- Backing of a dust mop that a floor robot trails behind it. It spreads the cloth on the floor and must cover wheel tracks 616 wide.
- Datum: the mop's hinge axis, 60 above the floor. With the mop down, the plate's top lies 45 below the axis.
- The robot's rear face is 34 behind the axis; the plate stays clear of it.
- The cloth is 660 by 150, with elastic pockets that pull over both ends.
- Two lugs are welded on top, 43 to 98 behind the axis, at 205 to 208 each side. Two channels follow at 102 to 146 behind, 98 to 208 each side.
- Load: the mop's own 20 N, when it is picked up by one end.
- Damp cloths after washing.
- 1,000 a year.

The mop works by its weight alone, so steel suits it better than aluminium. I choose 2 mm S235, 650 by 130, which comes to about 1.3 kg and fills the cloth with a little stretch left. It starts 36 behind the hinge, 2 clear of the robot's rear face.

The corners have a radius of 50, so the pockets slip over them without catching.

The ends stand out 117 beyond the lugs, and one of them carries the whole mop when it is picked up there. Held level, its 20 N act at the middle, 325 from the end: the plate sees 20 x 325 on a section of 130 by 2, about 75 MPa, a third of the steel's yield of 235. The far end sags, by 38 mm if the plate were plain and by less with the channels on it, and springs back. It needs no folded rim, which would only rub through the cloth.

It is laser-cut and too large to tumble. Two 5.5 holes hold it in a jig while a mill breaks its edges on both sides; the channels cover them later. After welding it is powder-coated.

CAD program (CadQuery, mm):

```python
"""Mop plate."""

import cadquery as cq

SIDES = (-1, 1)  # left, right
SHEET = 2
MOP_U = 36
MOP_W = 130
MOP_HALF = 325
MOP_TOP = -45
MOP_BRACKET_U = 124
BUFFER_Y = 192

MOP_JIG_HOLES = [(MOP_BRACKET_U, side * BUFFER_Y) for side in SIDES]  # under the brackets

plate = (
    cq.Workplane("XY", origin=(0, 0, MOP_TOP - SHEET))
    .center(MOP_U + MOP_W / 2, 0)
    .rect(MOP_W, 2 * MOP_HALF)
    .extrude(SHEET)
    .edges("|Z")
    .fillet(50)
)
holes = (
    cq.Workplane("XY", origin=(0, 0, MOP_TOP - SHEET))
    .pushPoints(MOP_JIG_HOLES)
    .circle(5.5 / 2)
    .extrude(SHEET)
)

result = plate.cut(holes)
```
